The top of a camera column must be closed against rain and hose spray, yet come off with a hex key so that fitters can reach the tilt drive. One for each robot, 60 a year.

The column is a stainless tube, 160 mm outside. From its upper rim downwards it is bored 152 to a depth of 10.5, then narrows by a cone to 150, which runs on to a floor at 23 deep. Three 4.5 mm holes pass its wall 7 mm below the rim, 120° apart, for M4 x 12 button-head screws.

Nothing else touches the part. Inside there is free room below the floor. It is the highest fixed point of the robot and in plain view. The seal is to reach IP65, and the column sees smoke, heat and cold.

A plug with an O-ring seals on a turned bore and needs no screws through the roof, where water would stand. Turned from stainless 304 and polished, it matches the tube.

The plug is 22 mm deep, 1 mm short of the seat's floor, so the cap always lands on the rim. Its lower part, 149.8 mm, carries a groove with a root of 146. In the 150 bore that leaves 2 mm for a cord of 2.5, a squeeze of 20 %. The upper part is 151.8. The O-ring therefore passes the wider mouth, and the screw holes in it, without being cut.

Three radial M4 threads lie above the seal, 10 deep and blind in a wall of nearly 19 mm, so they open no way in.

A recess of 114 mm, 20 deep, takes out 1.6 kg at the top of the mast. The crown is 8 mm thick and its rim is flush with the tube. A plain crown would leave nothing to pull by: with the three screws out, the squeezed O-ring still holds the cap, and a hex key alone would not bring it off. So the crown has two M6 threads from above, 10 deep, on a circle of 132 mm and a quarter turn either side of one radial thread. There they end blind in the plug's solid wall. Two long screws in them draw the cap, and M6 x 8 set screws close them the rest of the time.

CAD program (build123d, mm):

```python
"""Column cap."""

from math import cos, radians, sin, tan
from build123d import *

SEAL_GROOVE_W = 3.4
COLUMN_D = 160
COLUMN_WALL = 6
COLUMN_TOP = 388
PLUG_L, PLUG_STEP, PLUG_SEAL_Z, SEAT_CUT, MOUTH_CUT = 22, 10.5, -18, 2, 4  # the cap seals in the column's turned seat, behind a wider mouth that has the screw holes
PITCH = {3: 0.5, 4: 0.7, 5: 0.8, 6: 1, 8: 1.25, 10: 1.5, 12: 1.75, 16: 2}
Z = Vector(0, 0, 1)


def put(at, z=Z, x=None):
    """A place with its z axis along z."""
    return Plane(at, x_dir=x, z_dir=z).location


def spaced(count, first=0):
    return [first + 360 * k / count for k in range(count)]


def outline(points, plane=Plane.XY, radius=0):
    """A sketch of a polygon, with rounded corners if a radius is given."""
    with BuildSketch(plane) as sketch:
        with BuildLine():
            Polyline(*points, close=True)
        make_face()
        if radius:
            fillet(sketch.vertices(), radius)
    return sketch.sketch


def oblong(length, width, x=0, y=0):
    return [(x + a * length / 2, y + b * width / 2) for a, b in ((-1, -1), (1, -1), (1, 1), (-1, 1))]


def turned(outside, inside=(), edge=0.5):
    """A body of revolution about z. Each row is (diameter, from, to), or (diameter, from, to, diameter there) for a cone; square outer corners are chamfered."""
    run = lambda rows: [p for d, a, b, *cone in rows for p in ((d / 2, a), ((cone[0] if cone else d) / 2, b))]
    corners = run(outside) + (run(inside)[::-1] or [(0, outside[-1][2]), (0, outside[0][1])])
    corners = [Vector(p) for k, p in enumerate(corners) if p != corners[k - 1]]
    points = []
    for before, corner, after in zip(corners[-1:] + corners, corners, corners[1:] + corners[:1]):
        a, b = corner - before, after - corner
        if edge and corner.X and min(a.length, b.length) > 2.4 * edge and a.normalized().cross(b.normalized()).Z > 0.99:
            points += [corner - a.normalized() * edge, corner + b.normalized() * edge]
        else:
            points.append(corner)
    revolve(outline(points, Plane.XZ), Axis.Z)


def groove(root_d, low, width):
    revolve(outline(oblong(20, width, root_d / 2 + 10, low + width / 2), Plane.XZ), Axis.Z, mode=Mode.SUBTRACT)


def tap(places, way, d, depth):
    """Blind threads; the core hole runs three pitches further and ends in the drill's point."""
    core, bottom = (d - PITCH[d]) / 2, depth + 3 * PITCH[d]
    with BuildPart() as hole:
        revolve(outline([(0, 0), (d / 2, 0), (d / 2, depth), (core, depth), (core, bottom), (0, bottom + core / tan(radians(59)))], Plane.XZ), Axis.Z)
    with Locations(*[put(at, way) for at in places]):
        add(hole.part, mode=Mode.SUBTRACT)


def ray(angle):
    return Vector(cos(angle), sin(angle))


COLUMN_IN = COLUMN_D - 2 * COLUMN_WALL


def radial(d, z, angles):
    """Places on the skin of a tube, with z pointing outward."""
    return [put(ray(radians(a)) * d / 2 + Z * z, ray(radians(a))) for a in angles]


CAP_Z = COLUMN_TOP - 6
CAP_SCREWS = spaced(3)
DRAW_PCD, DRAW_SCREWS = 132, (90, 270)  # two long screws draw the cap off its O-ring; set screws close their threads otherwise


def plug_rows(bore):
    return [(bore + SEAT_CUT - 0.2, -PLUG_L, -PLUG_STEP), (bore + MOUTH_CUT - 0.2, -PLUG_STEP, 0)]


def plug_holes(d, z, angles):
    for place in radial(d, z, angles):
        tap([place.position], -Plane(place).z_dir, 4, 10)


with BuildPart() as cap:
    turned([*plug_rows(COLUMN_IN), (COLUMN_D, 0, COLUMN_TOP - CAP_Z)], [(114, -PLUG_L, -2), (0, -2, COLUMN_TOP - CAP_Z)], 1)
    groove(COLUMN_IN + SEAT_CUT - 4, PLUG_SEAL_Z, SEAL_GROOVE_W)
    plug_holes(COLUMN_IN + MOUTH_CUT - 0.2, -7, CAP_SCREWS)
    tap([place.position for place in radial(DRAW_PCD, COLUMN_TOP - CAP_Z, DRAW_SCREWS)], -Z, 6, 10)

result = cap.part
```
